A hoist drives a 3 mm wire by a grooved sheave. When a new wire is fed in, its end must find its own way round the groove, under a pinch roller and out into a tube. The cover has to lead it.

Datum: sheave centre, in the wire's plane; x outward, y up, z away from the mounting plate. Angles run from x toward y.
- Sheave: radius 54, rim from z −4 to 4; its end screw reaches z 9.3.
- The wire comes down onto the sheave at 180°, runs round the bottom, and leaves at 78° along the tangent of a 50 mm radius.
- Pinch roller: radius 15, centred 66.5 out at 70°; it needs free access.
- Outlet tube: 6 mm outside, 4 mm bore, starting 32 mm along that tangent.
- Mounting plate at z −49, with M4 threads 63 out at 245° and 345°.
- Sun and rain; 20 a year.

A curved rim, a funnel and two long feet in one piece would need a costly mould, and 20 a year don't pay for it. I print it in ASA, which stands sunlight, with the closed face on the bed.

The rim's inner radius is 55.2 mm. That leaves 1.2 mm to the sheave, so a 3 mm wire cannot climb out. The rim is 3 mm thick and runs from 170° round the bottom to 55°, where it stops to let the roller in. The lid starts at z 10, just clear of the end screw.

Past the roller a funnel takes over. It narrows from 16 mm to the tube's 4 mm bore between 8 and 32 mm along the tangent, and is open toward the sheave so that the wire can enter. Behind it a 9 mm socket, 0.3 mm wider than the tube, holds the tube in line.

Two 11 mm columns reach down to the plate. Their screw heads are sunk in counterbores, so 55 mm of plastic is clamped.

CAD program (OpenSCAD, mm):

```openscad
// Left sheave cover.

$fn = 192;
eps = 0.01;

CLEAR_4 = 4.5;  // clearance hole
FAN_T = 3;
WIRE_Y = 52;
SHEAVE_R = 50;
SHEAVE_W = 8;
COVER_R = 55.2;
COVER_WALL = 3;
COVER_LID = 10;
COVER_GRIP = 55;
COVER_ARC = [170, 415];
COVER_SCREW_R = 63;
COVER_FOOT = 11;
COVER_FEET = [245, 345];
TAIL_EXIT = 78;
TAIL_FUNNEL = [8, 16];
TAIL_SOCKET = [32, 41];
TAIL_D = 6;
TAIL_WALL = 1;

out = COVER_R + COVER_WALL;
top = COVER_LID + 2;
foot = FAN_T - WIRE_Y;
start = TAIL_FUNNEL[0];
mouth = TAIL_FUNNEL[1];
seat = TAIL_SOCKET[0];
end = TAIL_SOCKET[1];
nose = mouth / 2 + 2;

function polar(r, angle) = r * [cos(angle), sin(angle)];

// The corners of a fan that takes in a circle of radius r between two angles.
function wedge(r, start, end) =
    [[0, 0], for (k = [0:4]) polar(2 * r, start + k * (end - start) / 4)];

module at_screws() {
    for (angle = COVER_FEET)
        rotate(angle) translate([COVER_SCREW_R, 0, 0]) children();
}

// z runs along the wire's tail, x points up and y away from the sheave.
module tail_run() {
    translate(concat(polar(SHEAVE_R, TAIL_EXIT), 0))
        rotate([-90, -90, TAIL_EXIT]) children();
}

module rim() {
    translate([0, 0, -SHEAVE_W / 2 - 2])
        linear_extrude(top + SHEAVE_W / 2 + 2) {
            intersection() {
                circle(out);
                polygon(wedge(out, COVER_ARC[0], COVER_ARC[1]));
            }
            for (angle = COVER_FEET)  // webs out to the feet
                rotate(angle) translate([0, -COVER_FOOT / 2])
                    square([COVER_SCREW_R, COVER_FOOT]);
        }
}

module funnel() {
    rotate_extrude()
        polygon([
            [0, start - eps], [mouth / 2, start - eps], [mouth / 2, start],
            [TAIL_D / 2 - TAIL_WALL, seat], [TAIL_D / 2 + 0.15, seat],
            [TAIL_D / 2 + 0.15, end + eps], [0, end + eps]
        ]);
}

module throat() {
    rotate([90, 0, 0])
        linear_extrude(nose + eps)
            polygon([
                [-mouth / 2 + 0.1, start - eps], [mouth / 2 - 0.1, start - eps],
                [mouth / 2 - 0.1, start], [TAIL_D / 2 - 0.6, seat - 2],
                [0.6 - TAIL_D / 2, seat - 2], [-mouth / 2 + 0.1, start]
            ]);
}

// its rim leads the wire's end round the groove to the roller, and its funnel on into the tail guide
module cover() {
    difference() {
        union() {
            rim();
            tail_run() translate([-nose, -nose, start])
                cube([top + nose, 2 * nose, end - start]);
            translate([0, 0, COVER_LID]) cylinder(r = out, h = top - COVER_LID);
            at_screws() translate([0, 0, foot])
                cylinder(d = COVER_FOOT, h = top - foot);
        }
        translate([0, 0, -nose - eps])
            cylinder(r = COVER_R, h = COVER_LID + nose + eps);
        tail_run() {
            funnel();
            throat();  // open toward the sheave, with a blunt lip
        }
        at_screws() {
            translate([0, 0, foot - eps])
                cylinder(d = CLEAR_4, h = top - foot + 2 * eps);
            translate([0, 0, foot + COVER_GRIP])
                cylinder(d = 7.6, h = top - foot - COVER_GRIP + eps);
        }
    }
}

cover();
```
